An outdoor patrol robot needs a nose cover for the flat front wall of its chassis, which leans out 12° toward the top; it takes light knocks, sun and rain, and 150 are needed a year. Measured from the bottom centre of the wall, up its face and square out from it, the cover carries two M18 ultrasonic sensors that look level ahead, at 117 mm each side, 123 up and 40 out, and rests on a sloping ledge that runs from 11 up and 1.9 out to 33 up and 17.2 out, with six M3 threads 23 up, at 19, 57 and 95 mm each side. Two 20 mm blocks, bonded inside its front at 70 mm each side and 150 up, end 31 mm out and take screws from behind the wall, and the cover must stay within 230 mm of height and 65 mm of depth.

The cover is a large, shallow, lightly loaded shell, so I vacuum form it in ASA, which stands sun. At 150 a year one forming tool is enough, and the sensor and screw holes are drilled in a jig.

The wall is 3 mm. The shell is 286 mm wide and runs from 3 to 191 mm up the wall. Its front face is upright although the wall leans, so the sensors sit square on it and look level. Below, a chin slopes back at about 35° to the wall, parallel to the ledge, and six 3.4 mm holes meet the ledge's threads.

Forming over a raised tool asks for 3° of draft on the sides and for rounded edges, here 5 mm outside. The rim stops 0.3 mm short of the wall, so the ledge and the blocks set its position and the edge doesn't grind the paint. Low ribs, 7 mm wide and 0.8 high, mark the face and the chin.

The model, in FreeCAD:

```python
"""Bumper. The origin is the bottom centre of the wall; y runs up the wall's face, and z square out from it."""

import math
import FreeCAD as App
import Part
from FreeCAD import Vector


def sin(degrees):
    return math.sin(math.radians(degrees))


def cos(degrees):
    return math.cos(math.radians(degrees))


def tan(degrees):
    return math.tan(math.radians(degrees))


SIDES = (-1, 1)
UP = Vector(0, 0, 1)
RIGHT = Vector(1, 0, 0)
CLEAR = {2: 2.4, 3: 3.4, 4: 4.5, 5: 5.5, 6: 6.6, 8: 9}
LEAN = 12
BUMPER_HALF, BUMPER_LOW, BUMPER_HIGH, BUMPER_CORNER, BUMPER_WALL, BUMPER_DRAFT = 143, 3, 191, 9, 3, 3
BUMPER_BROW, BUMPER_CHIN, BUMPER_DEPTH = 173, 75, 50  # top and bottom of its upright face, and its depth at the bottom
TAB_LOW, TAB_HALF_LOW, TAB_HALF_HIGH = 48, 31, 38
SONAR_X, SONAR_Y = 117, 123
BUMPER_RIB, FACE_RIB_L, FACE_RIB_PITCH = (7, 0.8), 136, 25  # ribs: wide, high
CHIN_RIB_XS, CHIN_RIB_L, CHIN_RIB_RISE = (62, 86, 110), 46, 56
LEDGE_SCREWS, LEDGE_SCREW_RISE = (-95, -57, -19, 19, 57, 95), 22
CHIN_SLOPE = math.degrees(math.atan2(BUMPER_DEPTH, BUMPER_CHIN - BUMPER_LOW))


def outline(points):
    """A closed wire through points."""
    return Part.makePolygon(points + points[:1])


def slab(points, run):
    """Extrudes the outline through points along a vector."""
    return Part.Face(outline(points)).extrude(run)


def mirrored(half):
    """An outline from its right half."""
    return half + [(-x, y) for x, y in half[::-1]]


def other_side(points, t):
    """The path that lies t to the left of a path of straight runs."""
    points = [Vector(x, y, 0) for x, y in points]
    lefts = [Vector(a.y - b.y, b.x - a.x, 0).normalize() for a, b in zip(points, points[1:])]
    shifts = [lefts[0]] + [(a + b) / (1 + a.dot(b)) for a, b in zip(lefts, lefts[1:])] + [lefts[-1]]
    return [((p + s * t).x, (p + s * t).y) for p, s in zip(points, shifts)]


def bore_in(place, d, depth):
    """A through hole against the z axis of a place."""
    tool = Part.makeCylinder(d / 2, depth + 0.6 + 2, Vector(0, 0, -depth - 0.6))
    return tool.transformed(place.toMatrix())


def rib(length, width, height):
    """A round-ended rib along x, with sides that lean in at 45 degrees."""
    r, c = width / 2, (length - width) / 2
    end = Part.makeCone(r, r - height, height, Vector(0, c, 0), UP, 180)
    section = [Vector(-c, -r, 0), Vector(-c, r, 0), Vector(-c, r - height, height), Vector(-c, height - r, height)]
    middle = slab(section, Vector(2 * c, 0, 0))
    return middle.multiFuse([end.rotated(Vector(0, 0, 0), UP, s * 90) for s in SIDES]).removeSplitter()


def bumper_face(y):
    """Depth of the bumper's upright face over the leaning wall."""
    return BUMPER_DEPTH - (y - BUMPER_CHIN) * tan(LEAN)


def on_face(x, y):
    return App.Placement(Vector(x, y, bumper_face(y)), App.Rotation(RIGHT, -LEAN))


def on_chin(x, rise):
    at = Vector(x, BUMPER_LOW + rise * cos(CHIN_SLOPE), rise * sin(CHIN_SLOPE))
    return App.Placement(at, App.Rotation(RIGHT, CHIN_SLOPE))


SONARS = [on_face(s * SONAR_X, SONAR_Y) for s in SIDES]
CHIN_SCREWS = [on_chin(x, LEDGE_SCREW_RISE) for x in LEDGE_SCREWS]
BUMPER_RIBS = ([(on_face(0, SONAR_Y + k * FACE_RIB_PITCH), FACE_RIB_L, 0) for k in (-1, 0, 1)]
               + [(on_chin(s * x, CHIN_RIB_RISE), CHIN_RIB_L, 90) for s in SIDES for x in CHIN_RIB_XS])
BUMPER_HOLES = [bore_in(at, 18.5, BUMPER_WALL) for at in SONARS] + [bore_in(at, CLEAR[3], BUMPER_WALL) for at in CHIN_SCREWS]
BUMPER_EDGE_R, BUMPER_GAP = 5, 0.3


def bumper_body(inset, below=0):
    """The bumper as a solid, inset from its outer face; below runs it on behind the wall."""
    brow = (BUMPER_BROW, bumper_face(BUMPER_BROW))
    rise = (BUMPER_HIGH - BUMPER_BROW) / brow[1]
    side = other_side([(BUMPER_HIGH + 12 * rise, -12), brow, (BUMPER_CHIN, BUMPER_DEPTH), (BUMPER_LOW - 12 / tan(CHIN_SLOPE), -12)], inset)
    face = other_side([brow, (0, bumper_face(0))], inset)
    half = BUMPER_HALF - inset
    tab = other_side(mirrored([(TAB_HALF_HIGH + 3, BUMPER_CHIN + 12), (TAB_HALF_LOW, TAB_LOW)])[::-1], inset)

    top = bumper_face(TAB_LOW) + 1
    tab_foot = other_side(tab, -(top + 1) * tan(5))
    nose = Part.makeLoft([outline([Vector(x, y, top) for x, y in tab]),
                          outline([Vector(x, y, -1) for x, y in tab_foot])], True, True)
    under_face = [Vector(-half, y, z) for y, z in face + [(0, -2), (BUMPER_BROW, -2)]]
    nose = nose.common(slab(under_face, Vector(2 * half, 0, 0)))
    nose_edges = [e for e in nose.Edges if e.CenterOfMass.z > 0 and e.CenterOfMass.y < BUMPER_CHIN + 5]
    nose = nose.makeFillet(BUMPER_EDGE_R - inset, nose_edges)

    body = slab([Vector(-half - 5, y, z) for y, z in side], Vector(2 * half + 10, 0, 0))
    front = mirrored([(half + 12 * tan(BUMPER_DRAFT), -12), (half - 70 * tan(BUMPER_DRAFT), 70)])
    body = body.common(slab([Vector(x, -50, z) for x, z in front], Vector(0, 300, 0)))
    brow_ends = [e for e in body.Edges
                 if abs(e.CenterOfMass.x) > half - 5 and e.CenterOfMass.y > BUMPER_BROW and e.CenterOfMass.z > 0]
    body = body.makeChamfer(BUMPER_CORNER - inset * 0.6, brow_ends)
    body = body.makeFillet(BUMPER_EDGE_R - inset, [e for e in body.Edges if e.CenterOfMass.z > -10])

    ribs = []
    foot = 1 - 2 * inset * tan(22.5)
    for at, length, angle in BUMPER_RIBS:
        place = at * App.Placement(Vector(0, 0, -inset - 0.5), App.Rotation(UP, angle))
        ribs.append(rib(length + foot, BUMPER_RIB[0] + foot, BUMPER_RIB[1] + 0.5).transformed(place.toMatrix()))
    body = body.fuse(nose).removeSplitter().multiFuse(ribs).removeSplitter()
    return body.cut(Part.makeBox(400, 500, 20 - below, Vector(-200, -250, -20)))


def make_bumper():
    bumper = bumper_body(0, -BUMPER_GAP).cut(bumper_body(BUMPER_WALL, 1))
    return bumper.cut(BUMPER_HOLES)


result = make_bumper()
Part.show(result)
```
